Please draw the piece that centres a stepper motor on a gear housing and closes the grease space. Measure z from a ledge inside the housing's rear bore, toward the motor.

The bore is 56 across and 6.5 deep from that ledge; the ledge itself is open to 54. The motor's flange closes the bore at z 6.5 and must seat on the housing, not on this piece. Its pilot is 38.1 nominal, up to 2 high. Its 8 mm shaft passes through and turns at up to 750 rpm, sealed by a stock lip seal 8 x 14 x 4. A 24 mm hub turns with its face at z -0.5. Grease lies on the hub side, chips and mist outside. The motor's own screws carry its weight. The piece must draw out together with the motor. 1,000 a year.

Nothing here carries much load, so the adapter is turned from 6061-T6 bar. It is 55.98 across in the 56 bore. Its 38.1 recess takes the motor's pilot and is 2.2 deep, so even a 2 mm pilot does not bottom.

At 6.4 thick it stops 0.1 short of the motor's flange, which therefore seats on the housing. The 14 mm bore is 4.2 long and holds the whole 4 mm seal without reaching toward the hub.

Grease could still creep round the outside. A groove 2 wide, with its floor at 53.6, takes an O-ring of 1.5 cord and squeezes it to 1.2. No screws hold the adapter in the bore. When the motor is drawn out, the 24 mm hub on its shaft cannot pass the 14 mm bore, and so brings the adapter along.

The part in CadQuery (millimetres):

```python
"""Motor adapter. Centres the motor. It is captive on the shaft behind the hub, and comes out with the motor."""

import cadquery as cq

SNUG = 0.02  # spigots
LENGTH = 100
ADAPTER_X = 93.5
ADAPTER_GAP = 0.1
ADAPTER_SEAT = 56
INPUT_SEAL_D = 14
PILOT_ROOM = 2.2  # for NEMA 23 spigots up to 2 high
ADAPTER_T = LENGTH - ADAPTER_GAP - ADAPTER_X
CORD_SQUEEZED = 1.2
CORD_GROOVE_W = 2
PILOT_D = 38.1

ADAPTER_D = ADAPTER_SEAT - SNUG
CORD_GROOVE = (ADAPTER_SEAT - 2 * CORD_SQUEEZED, (ADAPTER_T - CORD_GROOVE_W) / 2, (ADAPTER_T + CORD_GROOVE_W) / 2)

root, start, end = CORD_GROOVE
groove = cq.Workplane("XY").workplane(offset=start).circle(ADAPTER_SEAT).circle(root / 2).extrude(end - start)

adapter = (
    cq.Workplane("XY")
    .circle(ADAPTER_D / 2)
    .extrude(ADAPTER_T)
    .faces(">Z")
    .workplane()
    .cboreHole(INPUT_SEAL_D, PILOT_D, PILOT_ROOM)
    .faces("<Z or >Z")
    .edges()
    .chamfer(0.3)
    .cut(groove)
)

result = adapter
```
